This shaft joins a robot's forearm to its roll gear and lets two leads pass. Positions are in mm behind the front bearing's rear face.

- Front bearing: bore 70, from -13 to 0. The forearm's spigot fills its front 4 and ends at -9, with eight M6 threads on a 56 circle and a 6 mm dowel on the same circle. These screws must clamp the bearing's inner ring.
- Seal lips: 80 mm at 12 to 18, 40 mm at 94 to 99.
- Rear bearing: bore 40, from 104 to 111, loaded with 2.0 kN.
- Gear cup: bore 20, with eight M4 screws on a 30 circle. It sits on a diamond-coated friction shim, 0.2 thick, which lies on the shaft's shoulder at 118. A steel washer, 2 thick, lies between the cup and the screw heads.
- Two leads, 7 and 6 thick, come from the forearm's centre and leave sideways at 82 and 75, through a rubber grommet.
- A loose spool of 42.5 bore lies round the shaft from 25 to 65.5.
- Torque 137 N m peak.
- 400 a year.

I turn it from C45 bar and grind the bearing seats and the 80 mm seal land. A collar of 80 mm, from 0 to 19, backs the front bearing and takes the eight M6 screws. The front end stops at -8.8, 0.2 mm short of the forearm's spigot, so the screws clamp the bearing ring and not the two faces.

Behind the collar the shaft is 42 mm, to pass the spool. A 30 mm bore runs back to 90 for the leads. From there the shaft is solid, which gives metal for the M4 cup threads.

The leads leave by a milled window, 20 by 21 mm. It is the weak place in torsion. Even reckoned as a tube slit from end to end, with a 92 mm wall length and 6 mm thickness, it sees 3 × 137 000 / (92 × 6²) = 124 MPa, which C45 bears.

The part in FreeCAD (millimetres):

```python
"""J4 shaft."""

import math
import FreeCAD as App
import Part
from FreeCAD import Vector

PITCH = {3: 0.5, 4: 0.7, 5: 0.8, 6: 1, 8: 1.25, 10: 1.5, 12: 1.75, 16: 2}
CLEAR = {3: 3.4, 4: 4.5, 5: 5.5, 6: 6.6, 8: 9, 10: 11, 12: 13.5, 16: 17.5}
PLAY = 0.04
TIGHT = 0.01  # each ball bearing has one fast ring and one that is pushed home by hand; in steel, interference and play are this much (half of it on shafts up to 10)
LEAD_IN = 0.5
UP = Vector(0, 0, 1)


def polar(radius, angle):
    return radius * math.cos(math.radians(angle)), radius * math.sin(math.radians(angle))


def ring(radius, count, start=0):
    return [polar(radius, start + 360 * k / count) for k in range(count)]


PIN_D = 6
PIN_HOLE = 9
WAVE_DROP = 21.8
BOSS_T = 5.3
BOSS_BORE = 20
BOSS_BOLTS = ring(15, 8, 22.5)
BOSS_BOLT = 4
FRICTION_SHIM, CUP_WASHER_T = 0.2, 2  # under and over a cup's boss; on the shims the J4 and J5 cups hold three times their rated torque
J4_BEARING = (70, 100, 13)
J4_TAIL_BEARING = (40, 52, 7)
J4_SEAL = (80, 92, 6)
J4_BEARING_X = -183
J4_SPLINE_X = -43
J4_BOSS_X = J4_SPLINE_X - WAVE_DROP
J4_REAR_SEAL_X = -165
SHAFT_WINDOW = (20, 68, 89)
SHAFT_BOLTS = ring(28, 8, 22.5)
SHAFT_DOWEL = (28, 0)
CUP_SCREW_LENGTH = 14

START, END = -8.8, 127
FLANGE_TOP = J4_REAR_SEAL_X - J4_BEARING_X + 1
TAIL_SHOULDER = 91
BOSS_SEAT = J4_BOSS_X - FRICTION_SHIM - J4_BEARING_X
BORE_R, BORE_END = 15, 90


def pointed(r, depth, x, y, z, way):
    """A drilled hole from a mouth at z, with the drill's point under its depth."""
    tip = r / math.tan(math.radians(59))
    hole = Part.makeCylinder(r, depth, Vector(x, y, z), way)
    return hole.fuse(Part.makeCone(r, 0, tip, Vector(x, y, z) + way * depth, way))


def tapped(size, depth, x, y, z):
    """Under a blind thread the core hole runs on 1.5 pitches, to the drill's point."""
    pitch = PITCH[size]
    core = round(size - pitch, 1) / 2
    thread = Part.makeCylinder(size / 2, depth, Vector(x, y, z), -UP)
    return thread.fuse(pointed(core, 1.5 * pitch, x, y, z - depth, -UP))


# the turned piece, its sharp edges broken
bearing_r = (J4_BEARING[0] - TIGHT) / 2
seal_r = J4_SEAL[0] / 2
body_r = 42 / 2
tail_r = (J4_TAIL_BEARING[0] - TIGHT) / 2
boss_r = (BOSS_BORE - PLAY) / 2
corners = [
    (bearing_r - LEAD_IN, START), (bearing_r, START + LEAD_IN), (bearing_r, 0),
    (seal_r - LEAD_IN, 0), (seal_r, LEAD_IN), (seal_r, FLANGE_TOP - LEAD_IN), (seal_r - LEAD_IN, FLANGE_TOP),
    (body_r, FLANGE_TOP), (body_r, TAIL_SHOULDER - LEAD_IN), (body_r - LEAD_IN, TAIL_SHOULDER),
    (tail_r, TAIL_SHOULDER), (tail_r, BOSS_SEAT - LEAD_IN), (tail_r - LEAD_IN, BOSS_SEAT),
    (boss_r, BOSS_SEAT), (boss_r, END - LEAD_IN), (boss_r - LEAD_IN, END),
    (0, END), (0, BORE_END),
    (BORE_R, BORE_END), (BORE_R, START + LEAD_IN), (BORE_R + LEAD_IN, START),
]
profile = Part.makePolygon([Vector(r, 0, z) for r, z in corners + corners[:1]])
shaft = Part.Face(profile).revolve(Vector(0, 0, 0), UP, 360)

# the window, walled in with a radius of 9
width, low, high = SHAFT_WINDOW
window = Part.makeBox(width, 14, high - low, Vector(-width / 2, -8 - 14, low))
window = window.makeFillet(9, [e for e in window.Edges if e.BoundBox.YLength > 13])
shaft = shaft.cut(window)

# flange bolts and dowel
holes = [Part.makeCylinder(CLEAR[6] / 2, FLANGE_TOP - START, Vector(x, y, START)) for x, y in SHAFT_BOLTS]
holes.append(pointed(PIN_D / 2, PIN_HOLE, *SHAFT_DOWEL, START, UP))

# threads for the cup screws
under_heads = J4_BOSS_X + BOSS_T + CUP_WASHER_T - J4_BEARING_X
thread_depth = math.ceil(CUP_SCREW_LENGTH - (under_heads - BOSS_SEAT) + 1.5 * PITCH[BOSS_BOLT] - 0.01)
holes += [tapped(BOSS_BOLT, thread_depth, x, y, BOSS_SEAT) for x, y in BOSS_BOLTS]

result = shaft.cut(holes).removeSplitter()
Part.show(result)
```
